This part closes the front of a drone's body and gives its forward cameras a clear view. It comes off for service. Positions are from ground level at the aircraft's centre, x aft, z up.

The body behind ends at x −100, about 127 mm wide there. The hull below ends at z 292 and narrows to 68 mm at x −146. The top cover sits at z 407 and is screwed down at (−111, ±54). The body offers screw posts facing forward, with ends at (−125, ±40, 327) and (−100, ±63, 385).

Looking forward at z 387 are two 10 mm stereo lenses at y ±50, with their fronts at x −136, and a 22 mm pilot camera at y 9. Two 8 mm range sensors sit at y −18, z 381 and 393. The stereo lenses and sensors share a bar whose front face is at x −117, with screw holes at y ±35.

Expect rain and light knocks. Sixty a year.

The cover carries no flight load, but it has to place five optical openings accurately. At 60 a year I sinter it in PA12, with 2 mm walls, 1.4 mm at the sunk cheeks, that follow the body's outline.

The stereo lenses lie near the slanted corners of the nose, where a plain hole would come out as a skewed slot. I give each a round pod with a 10.4 mm bore, so the lens ends at a square face. The pilot camera gets a 22.4 mm opening in a raised bezel, and the range sensors get 8.4 mm holes in a second one.

Two posts inside hold the sensor bar at x −117, at y ±35. The lenses therefore locate from the same part as their windows.

Four screws go in from the front. Each clamps 6 mm of material in a 9 mm boss, with its head sunk in a 6.2 mm well. The wells of the upper two also cut into the side wall, so I start their bosses at x −120, which leaves 1.4 mm. Bosses from x −113 would leave 0.4 mm of the wall ahead of them, where sintered PA12 wants about 0.8 mm. Two blocks under the top edge take the top cover's screws.

The bare cover wouldn't keep rain out: lenses, camera and sensors have 0.2 mm of air all round in their openings, the edges at x −100 and z 292 only butt against body and hull, and the screw holes lead inside. I fill all five gaps with neutral-cure silicone, put a dab of it under each screw's head, and run a bead along the seam once the screws are tight. It peels off for service, and is then renewed.

The model, in CadQuery:

```python
"""Nose cover. The front of the body, with pods for the stereo pair and bezels for pilot camera and rangefinder."""

import math
import cadquery as cq

WALL = 2
HULL_Z = (255, 292)
DECK_Z = (386, 407)
TOP_Z = 411
NOSE_X = -146
NOSE_SEAM = -100
TAIL_X = 114
HULL_HALF = 70
DECK_HALF = 66
DECK_PLAN = [(NOSE_X, 34), (-122, 60), (-86, DECK_HALF), (62, DECK_HALF), (103, 60), (TAIL_X, 33)]
PLAN_R = 9
TOP_SCREWS = [(x, s * y) for x, y in ((79, 56), (17, 59), (-46, 59), (-111, 54)) for s in (1, -1)]
CHEEK_X = (-135, -104)
CHEEK_Z = (298, 364)
PANEL_DEPTH = 0.6
NOSE_SCREWS = [(x, s * y, z) for x, y, z in ((-131, 40, 327), (-106, 63, 385)) for s in (1, -1)]  # under the heads
NOSE_GRIP = 6
EYE_Z, EYE_Y, EYE_X, PILOT_Y, PILOT_D, RANGER_Y, RANGER_PITCH = 387, 50, -136, 9, 22, -18, 12
LENS_D = 10
RANGER_D = 8
FRONT_BAR_X = -117
FRONT_BAR_SCREW_Y = 35
SMALL_PILOT = 1.7
RADIO_Z = 338
SIDES = (1, -1)  # right, left


def block(xs, ys, zs):
    size = [abs(b - a) for a, b in (xs, ys, zs)]
    return cq.Workplane("XY", origin=(sum(xs) / 2, sum(ys) / 2, sum(zs) / 2)).box(*size)


def rod(xs, y, z, d):
    """A round bar or hole along x."""
    return cq.Workplane("YZ", origin=(xs[0], y, z)).circle(d / 2).extrude(xs[1] - xs[0])


def turned(at, profile):
    """A round pod or bezel about x, from (x, radius) points."""
    return cq.Workplane("XY", origin=at).polyline(profile).close().revolve(360, (0, 0, 0), (1, 0, 0))


def body(half, inset=0):
    """The body from the right half of its outline, with round corners."""
    outline = cq.Workplane("XY", origin=(0, 0, HULL_Z[1])).polyline([(x, -y) for x, y in half] + half[::-1]).close()
    if inset:
        outline = outline.offset2D(-inset, "intersection")
    return outline.extrude(DECK_Z[1] - HULL_Z[1]).edges("|Z").fillet(PLAN_R - inset)


rangers = [EYE_Z + s * RANGER_PITCH / 2 for s in SIDES]
cover = body(DECK_PLAN)

# sunk cheeks
cover = cover.cut(block(CHEEK_X, (-HULL_HALF, HULL_HALF), CHEEK_Z).cut(body(DECK_PLAN, PANEL_DEPTH)))

for s in SIDES:
    cover = cover.union(turned((EYE_X, s * EYE_Y, EYE_Z), [(0, 0), (0, 8.5), (12, 13), (26, 10), (26, 0)]))
cover = cover.union(turned((NOSE_X, PILOT_Y, EYE_Z), [(0, 0), (0, 17), (-2, 15), (-2, 0)]))
cover = cover.union(
    cq.Workplane("YZ", origin=(NOSE_X, RANGER_Y, EYE_Z))
    .slot2D(RANGER_PITCH + 2 + RANGER_D + 6, RANGER_D + 6, 90)
    .extrude(-1.5)
)

cover = cover.cut(body(DECK_PLAN, WALL))
cover = cover.cut(block((NOSE_SEAM, TAIL_X + 1), (-HULL_HALF, HULL_HALF), (HULL_Z[0], TOP_Z)))

for x, y, z in NOSE_SCREWS:
    # the upper bosses start far enough forward to back the side wall where the wells cut it
    cover = cover.union(rod((x - (11 if z < RADIO_Z else 14), x + NOSE_GRIP), y, z, 9))
    cover = cover.cut(rod((NOSE_X, x), y, z, 6.2))
    cover = cover.cut(rod((x, x + NOSE_GRIP), y, z, 3.3))

for x, y in TOP_SCREWS[6:]:
    cover = cover.union(
        block((x - 3.5, x + 3.5), (y - math.copysign(3.5, y), y + math.copysign(6.8, y)), (DECK_Z[1] - 10, DECK_Z[1]))
    )
cover = cover.cut(
    cq.Workplane("XY", origin=(0, 0, DECK_Z[1] - 10)).pushPoints(TOP_SCREWS[6:]).circle(SMALL_PILOT / 2).extrude(10)
)

for s in SIDES:
    cover = cover.union(rod((NOSE_X + 6, FRONT_BAR_X), s * FRONT_BAR_SCREW_Y, EYE_Z, 6.5))
    cover = cover.union(
        block(
            (NOSE_X + 1.5, FRONT_BAR_X - 4),
            (s * (FRONT_BAR_SCREW_Y - 7), s * (FRONT_BAR_SCREW_Y - 1.5)),
            (EYE_Z - 1.5, EYE_Z + 1.5),
        )
    )
    cover = cover.cut(rod((FRONT_BAR_X - 9, FRONT_BAR_X), s * FRONT_BAR_SCREW_Y, EYE_Z, SMALL_PILOT))
    # silicone fills the 0.2 mm all round, here and in the openings below
    cover = cover.cut(rod((EYE_X - 1, FRONT_BAR_X), s * EYE_Y, EYE_Z, LENS_D + 0.4))

cover = cover.cut(rod((NOSE_X - 3, NOSE_X + 3), PILOT_Y, EYE_Z, PILOT_D + 0.4))
for z in rangers:
    cover = cover.cut(rod((NOSE_X - 3, NOSE_X + 3), RANGER_Y, z, RANGER_D + 0.4))

result = cover
```
